- Collects urine, stool and wash water under suction, and is lifted out and emptied daily.
- Datum: centre of the bucket's foot, z up; x across, y along; mm.
- Capacity: at least 8 L below z 303, where a capacitive sensor (range 8) looks through the end wall from 3 away.
- Lid: seals on a rim at z 324, outline 126 × 298. Four buckles hook under the rim's long edges at y ±78, behind a 1 mm lip.
- Well: 319.7 long inside at the rim. On the long sides the room at the rim ends 66 from the centre.
- A loose brace, 10 thick, stands across the middle between the long walls.
- Loads: 13 kPa vacuum inside; 90 N of contents; suction also pulls the lid's top endwise.
- Disinfectant and hot rinsing.
- 3,000 a year.

A capacitive sensor has to see through the wall, so metal is out. PP is light, resists the contents and rinses clean. Injection moulding on a deep core gives the flat rim that the lid seal needs; 0.6° of draft lets the part off.

The body is 114 × 286 mm at the mouth with 3 mm walls. Up to the sensor it holds about 104 × 276 × 300 mm, or 8.6 L less brace, flutes and corners. Wall and air gap make 6 mm, inside the sensor's 8 mm.

Vacuum puts 0.013 × 286 × 324 = 1,200 N on each long wall. With the brace the free span is about 135 mm, and the stress about 0.5 × 0.013 × 135² / 3² = 13 MPa. Ribs inside both walls centre the brace's foot. The shallow flutes run upright, square to that span, where the wall stays 3 mm thick; they hardly stiffen the panels, and the sum does without them.

The rim has a downward bead for the buckles. At each end it runs out to 158.5 mm, so that it meets the well when suction pulls the top over.

The part in build123d (millimetres):

```python
"""Sewage bucket."""

import math
from build123d import *

UP = (0, 0, 1)
DOWN = (0, 0, -1)
AFT = (0, 1, 0)
SIDES = (1, -1)
CUT = Mode.SUBTRACT
WALL = 3
DRAFT, DEEP_DRAFT = 1, 0.6
SEWAGE_SIZE = (114, 286)
SEWAGE_H = 324
RIM_OUT = 6
BUMPER = 158.5
BRACE_T = 10
BEAD = 1


def at(x=0, y=0, z=0, way=UP):
    """A work plane that faces the given way; its x is the product's x, or y on a side face."""
    return Plane((x, y, z), x_dir=(0, 1, 0) if way[0] else (1, 0, 0), z_dir=way)


def oblong(w, h, r, plane=Plane.XY):
    with BuildSketch(mode=Mode.PRIVATE) as sketch:
        RectangleRounded(w, h, r) if r else Rectangle(w, h)
    return plane * sketch.face()


def outline(points, plane=Plane.XY):
    """A polygon of (x, y) or (x, y, corner radius)."""
    area = sum(a[0] * b[1] - a[1] * b[0] for a, b in zip(points, points[1:] + points[:1]))
    face = Face(Wire.make_polygon([p[:2] for p in (points if area > 0 else points[::-1])]))
    for x, y, r in (p for p in points if len(p) == 3):
        face = face.fillet_2d(r, [face.vertices().sort_by_distance((x, y, 0))[0]])
    return plane * face


def slope(h, draft=DEEP_DRAFT):
    return h * math.tan(math.radians(draft))


def wedge(plane, near, far, length):
    """A rib from the rectangle near (x0, x1, y0, y1) on its plane to the rectangle far."""
    x0, x1, y0, y1 = near
    frame = Plane(plane.from_local_coords((x0, y1, 0)), x_dir=plane.x_dir, z_dir=-plane.y_dir)
    return Solid.make_wedge(x1 - x0, length, y1 - y0, far[0] - x0, y1 - far[3], far[1] - x0, y1 - far[2], frame)


def rib(w, h, length, plane, draft=DEEP_DRAFT):
    """A rib that is w by h at its free edge and thickens toward its root."""
    g = slope(length, draft)
    return wedge(plane, (-w / 2, w / 2, -h / 2, h / 2), (-w / 2 - g, w / 2 + g, -h / 2 - g, h / 2 + g), length)


def rim(grow, z=0, way=UP):
    return oblong(SEWAGE_SIZE[0] + 2 * grow, SEWAGE_SIZE[1] + 2 * grow, 20 + grow, at(z=z, way=way))


w, l = SEWAGE_SIZE
mouth = at(z=SEWAGE_H, way=DOWN)

def flutes(grow):
    side = Plane((w / 2 - slope(SEWAGE_H) - 2 - grow, 0, 0), x_dir=AFT, z_dir=(1, 0, -slope(1)))
    faces = [outline([(y - 36 - grow, -5), (y + 36 + grow, -5), (y + 31 + grow, 245 + grow, 20 + grow), (y - 31 - grow, 245 + grow, 20 + grow)], side) for y in (-62, 62)]
    return [Solid.extrude(face, side.z_dir * 12).rotate(Axis.Z, turn) for face in faces for turn in (0, 180)]

with BuildPart() as room:
    extrude(oblong(w - 2 * WALL, l - 2 * WALL, 17, mouth), SEWAGE_H - WALL, taper=DEEP_DRAFT)
    add(flutes(WALL), mode=CUT)
    add([rib(10, 1.2, 170, at(s * (w / 2 - 4), t * (BRACE_T / 2 + 2.5), 170, DOWN), 0.55) for s in SIDES for t in SIDES], mode=CUT)  # guides of the brace
with BuildPart() as flange:
    extrude(rim(RIM_OUT, SEWAGE_H, DOWN), WALL + BEAD, taper=DRAFT)
    extrude(rim(RIM_OUT - 2, SEWAGE_H - WALL, DOWN), BEAD, mode=CUT)
    extrude(oblong(30, 2 * BUMPER, 4, mouth), WALL)  # bears on the well when suction pulls the lid's top
with BuildPart() as bucket:
    extrude(oblong(w, l, 20, mouth), SEWAGE_H, taper=DEEP_DRAFT)
    add(flutes(0), mode=CUT)
    add(flange.part)
    add(room.part, mode=CUT)

result = bucket.part
```
